Each wheel of a 1.6 t cart swings on a hinge that is held by two lugs. This base joins the lugs to the cart's bulkhead. 120 a year.

Datum: the point on the bulkhead's face level with the hinge axis, midway between the lugs; y across, z up.

- Bulkhead: 8 mm plate. It has clearance holes for M12 at y = ±33 and places for 10 mm dowels at y = 0, both at z = -46.5 and +73.5. Screws are M12 x 25 with 2.5 mm washers and come from the far side.
- Lugs: 15 mm thick, inner faces 114 apart, feet from z = -60 to +60.
- A girder's underside is at z = 103.5, with a weld bead below it.
- The swinging arm's nose comes within 23 mm of the bulkhead.

The hinge brings 2.1 kN upwards and a moment of 0.78 kN m in the plane of the bulkhead's face. The wheel must stay upright for years.

The moment tries to turn the base on the bulkhead, and friction under four screws is a poor guard for a wheel's camber. Two dowels 120 mm apart take it: 0.78 / 0.12 = 6.5 kN each, and 6.6 with their share of the upward load. That is 44 MPa of bearing pressure in 15 mm of plate, and about 82 in the 8 mm bulkhead. Their holes are reamed together with the bulkhead's once the drive stands upright.

The base is laser-cut S355, 15 mm thick. The screws pass 8 mm of bulkhead and 2.5 of washer, so 14.5 mm is left for the thread. The plate uses all of it, and the tips end just below the face, clear of the arm, which keeps 8 mm at the ends of its swing.

It is 166 mm wide, 11 more than the lugs on each side, as a shelf for their outer welds. At 160 mm high it ends 10 mm below the girder and leaves room for the bead there. Threads are cut after the lugs are welded on.

The part in CadQuery (millimetres):

```python
"""Seat base.

The origin is the middle of the face that lies on the bulkhead, 13.5 above the brief's datum.
X is the brief's y, Y is its z, and Z points away from the bulkhead.
"""

import cadquery as cq

THICK = 15
SEAT_W = 166
SEAT_H = 160
SEAT_PITCH_Y = 66
SEAT_PITCH_Z = 120
SEAT_PIN_TIGHT = 9.98
SIDES = (-1, 1)
SEAT_PINS = [(0, s * SEAT_PITCH_Z / 2) for s in SIDES]

base = (
    cq.Workplane("XY")
    .rect(SEAT_W, SEAT_H)
    .extrude(THICK)
    .edges("|Z")
    .fillet(8)
)
holes = (
    cq.Workplane("XY")
    .rarray(SEAT_PITCH_Y, SEAT_PITCH_Z, 2, 2)
    .circle(12 / 2)
    .extrude(THICK)
)
pin_holes = (
    cq.Workplane("XY")
    .pushPoints(SEAT_PINS)
    .circle(SEAT_PIN_TIGHT / 2)
    .extrude(THICK)
)

result = base.cut(holes).cut(pin_holes)
```
